This plate carries a powered leg's left hip. Keep it light; 100 a year.

Datum: hip axis; x forward, y down, mm.

Outer face:
- Bearing at (0,0) and drive disc at (-125,0): each 120 diameter, eight M5 on 105, starting at 0° and 18.5° (x towards y); 77 mm motors pass through. The bearing's inner ring, 84.5 across, turns with the thigh and mustn't touch the plate.
- Two guide beams, y -76 and 95: M6 screws at x 57, 40, -106, -123; 5 mm dowels at x 12, -78.
- Clips, M4: (138,119), (-50,45).

Inner face:
- Harness hanger: M6 at (±18,-95), pulling down 1.9 kN.
- Housing shell, x -228 to 153, y -105 to 229, corners R105. 3.5 mm screws: (144,5), (45,-96), (-140,-94), (-219,30), (-218,140), (-130,220), (126,180).
- Electronics, M3, y 160: x -195, -139, -118, -52, -8, 58.
- Clips, M4: (-102,74), (60,74).

Cables: 20 mm grommet for 2 mm sheet at (-62,70); 60 × 18 slot at (96,130), its front end raised 30°.

Nearly everything on the hip bolts to this plate, so I start from thread depth. In 7.94 mm 6061-T6, a 1 mm deep seat for the bearing and the disc still leaves 6.9 mm, over eight turns of M5. The seats are 120.04 mm wide and locate both parts; 86 mm bores let the motors through and clear the bearing's turning inner ring by 0.75 mm all round.

The outline follows the housing shell, so the plate closes it. It is laser-cut. The seats are then milled, and a jig places the small holes.

For mass, four areas of the outer face are pocketed down to a 2 mm floor. Full thickness stays where load passes: round both seats, round the screws of beams, hanger and shell, and in a 10 mm rim. A 14 mm rib at y 160 is left for the M3 threads. Round the small cable hole the same 2 mm floor suits the grommet.

The part in FreeCAD (millimetres):

```python
"""Hip plate left."""

import math
import FreeCAD as App
import Part
from FreeCAD import Vector

PLATE_8 = 7.94
PLATE_13 = 12.7
PRESS = 0.01
HANGER_Z = 1002
HANGER_SCREW = (18, 32)
HIP_Y = -48
HIP_Z = 875
HIP_FLEXION = 30
HIP_EXTENSION = 20
HIP_LEVER_ANGLE = 106
DRIVE_SPACING = 125
HIP_CRANK_MID = HIP_LEVER_ANGLE + (HIP_EXTENSION - HIP_FLEXION) / 2
HOUSING_FRONT, HOUSING_REAR, HOUSING_TOP, HOUSING_BOTTOM, HOUSING_CORNER = 153, -228, -105, 229, 105
SHELL_PILLARS = ((144, 5), (45, -96), (-140, -94), (-219, 30), (-218, 140), (-130, 220))
SHELL_FOOT_SCREW = (126, 180)
HIP_DRIVE_ANGLE = HIP_CRANK_MID - 15
LIFT_Y = -15
BEAM_Z = (774, 945)
BEAM_SCREWS = (-90, -73, 73, 90)
BEAM_DOWELS = (-45, 45)
DOWEL_D = 5
SERVO_AT = ((-85, 160), (25, 160))
SERVO_SCREW = 33
BRAKE_BOARD_AT = (-167, 160)
BRAKE_BOARD_SCREW = 28
PLATE_FLOOR, SIGNAL_D, LEAD_CLIP_AT = 2, 20, (-62, 45)
MOTOR_CLIPS_AT = dict(hip=(-114, 74), knee=(48, 74))
PLATE_RIM, PLATE_POCKETS = 10, ((-225, -140, -100, 153), (-132, 58, 104, 153), (-225, 112, 167, 225), (66, 150, -100, 96))  # from and to in x, in y
SIGNAL_HOLE, MAINS_SLOT, MAINS_OPENING, MAINS_ANGLE, GRIP_AHEAD, GRIP_EAR = (-62, 70), (96, 130), (60, 18), -30, 42, 12
ROLLER_TURN = 22.5
ROLLER_OD = 120
ROLLER_OUTER_PCD = 105
HIP_DRIVE_XY = (-DRIVE_SPACING, 0)
X, Z = Vector(1, 0, 0), Vector(0, 0, 1)
BEAM_BOLTS, BEAM_PINS = ([(HIP_Y - LIFT_Y - y, HIP_Z - z - PLATE_13 / 2) for z in BEAM_Z for y in places] for places in (BEAM_SCREWS, BEAM_DOWELS))
BRAKE_BOARD_BOLTS = [(BRAKE_BOARD_AT[0] + s * BRAKE_BOARD_SCREW, BRAKE_BOARD_AT[1]) for s in (1, -1)]
MOTOR_CLIPS = {name: App.Placement(Vector(*at), App.Rotation(X, 180) * App.Rotation(Z, -90)) for name, at in MOTOR_CLIPS_AT.items()}  # on the plate's inner face
SERVO_BOLTS = [(x + s * SERVO_SCREW, y) for x, y in SERVO_AT for s in (1, -1)]
MAINS_PLACE = App.Placement(Vector(*MAINS_SLOT), App.Rotation(Z, MAINS_ANGLE))
CORD_GRIP = MAINS_PLACE * App.Placement(Vector(GRIP_AHEAD, 0, 0), App.Rotation())
LEAD_CLIP = App.Placement(Vector(*LEAD_CLIP_AT), App.Rotation(Z, -90))
HANGER_BOLTS = [(s * HANGER_SCREW[0], HIP_Z - HANGER_Z + HANGER_SCREW[1]) for s in (1, -1)]


def joined_arcs(arcs):
    """Face bounded by the arcs and the straight lines between them."""
    edges = []
    for arc, following in zip(arcs, arcs[1:] + arcs[:1]):
        edges += [arc, Part.makeLine(arc.valueAt(arc.LastParameter), following.valueAt(following.FirstParameter))]
    return Part.Face(Part.Wire(edges))


def housing_outline(grow=0):
    r = HOUSING_CORNER + grow
    x0, x1 = HOUSING_REAR + HOUSING_CORNER, HOUSING_FRONT - HOUSING_CORNER
    y0, y1 = HOUSING_TOP + HOUSING_CORNER, HOUSING_BOTTOM - HOUSING_CORNER
    corners = ((x1, y1, 0), (x0, y1, 90), (x0, y0, 180), (x1, y0, 270))
    return joined_arcs([Part.makeCircle(r, Vector(x, y, 0), Z, a, a + 90) for x, y, a in corners])


def disc(radius, x, y):
    return Part.Face(Part.Wire([Part.makeCircle(radius, Vector(x, y, 0))]))


def holes(radius, places):
    return [Part.makeCylinder(radius, PLATE_8 + 2, Vector(x, y, -1)) for x, y in places]


def make_hip_plate_left():
    plate = housing_outline().extrude(Vector(0, 0, PLATE_8))

    drills = []
    for (x, y), turn in (((0, 0), 0), (HIP_DRIVE_XY, HIP_DRIVE_ANGLE + ROLLER_TURN)):
        plate = plate.cut(Part.makeCylinder(ROLLER_OD / 2 + 0.02, 2, Vector(x, y, PLATE_8 - 1)))
        drills += holes(43, [(x, y)])
        angles = [math.radians(turn + 45 * i) for i in range(8)]
        drills += holes(2.5, [(x + ROLLER_OUTER_PCD / 2 * math.cos(a), y + ROLLER_OUTER_PCD / 2 * math.sin(a)) for a in angles])  # M5
    drills += holes(3.3, BEAM_BOLTS + HANGER_BOLTS)
    drills += holes(DOWEL_D / 2 - PRESS, BEAM_PINS)
    drills += holes(2.1, [*SHELL_PILLARS, SHELL_FOOT_SCREW])
    drills += holes(1.5, SERVO_BOLTS + BRAKE_BOARD_BOLTS)  # M3
    ears = [clip.multVec(Vector(0, GRIP_EAR, 0)) for clip in (CORD_GRIP, LEAD_CLIP, *MOTOR_CLIPS.values())]
    drills += holes(2, [(ear.x, ear.y) for ear in ears])  # M4
    plate = plate.cut(drills)

    # the plate stays whole round the bearings, the beams and the screws
    kept = [disc(ROLLER_OD / 2 + 5, *HIP_DRIVE_XY)]
    for x, y in SHELL_PILLARS:
        # the circle starts on the side away from the pockets, so its arc there is one edge
        kept.append(disc(7, x, y).rotated(Vector(x, y, 0), Z, 180 if x < 0 else 0))
    inside = housing_outline(-PLATE_RIM)
    pockets = []
    for x0, x1, y0, y1 in PLATE_POCKETS:
        pocket = Part.makePlane(x1 - x0, y1 - y0, Vector(x0, y0, 0)).common(inside).cut(kept)
        faces = pocket.Faces
        for amount in (-10, 10):  # rounds the corners
            faces = [f for face in faces for f in face.makeOffset2D(amount).Faces]
        pockets += faces
    pockets.append(disc(SIGNAL_D / 2 + 5, *SIGNAL_HOLE))
    for pocket in pockets:
        plate = plate.cut(pocket.extrude(Vector(0, 0, PLATE_8)).translated(Vector(0, 0, PLATE_FLOOR)))

    length, width = MAINS_OPENING
    reach = (length - width) / 2
    slot = joined_arcs([
        Part.makeCircle(width / 2, Vector(reach, 0, 0), Z, -90, 90),
        Part.makeCircle(width / 2, Vector(-reach, 0, 0), Z, 90, 270),
    ]).extrude(Vector(0, 0, PLATE_8 + 2)).translated(Vector(0, 0, -1))
    slot = slot.transformed(MAINS_PLACE.toMatrix())
    plate = plate.cut(holes(SIGNAL_D / 2 + 0.1, [SIGNAL_HOLE]) + [slot])
    return plate.removeSplitter()


result = make_hip_plate_left()
Part.show(result)
```
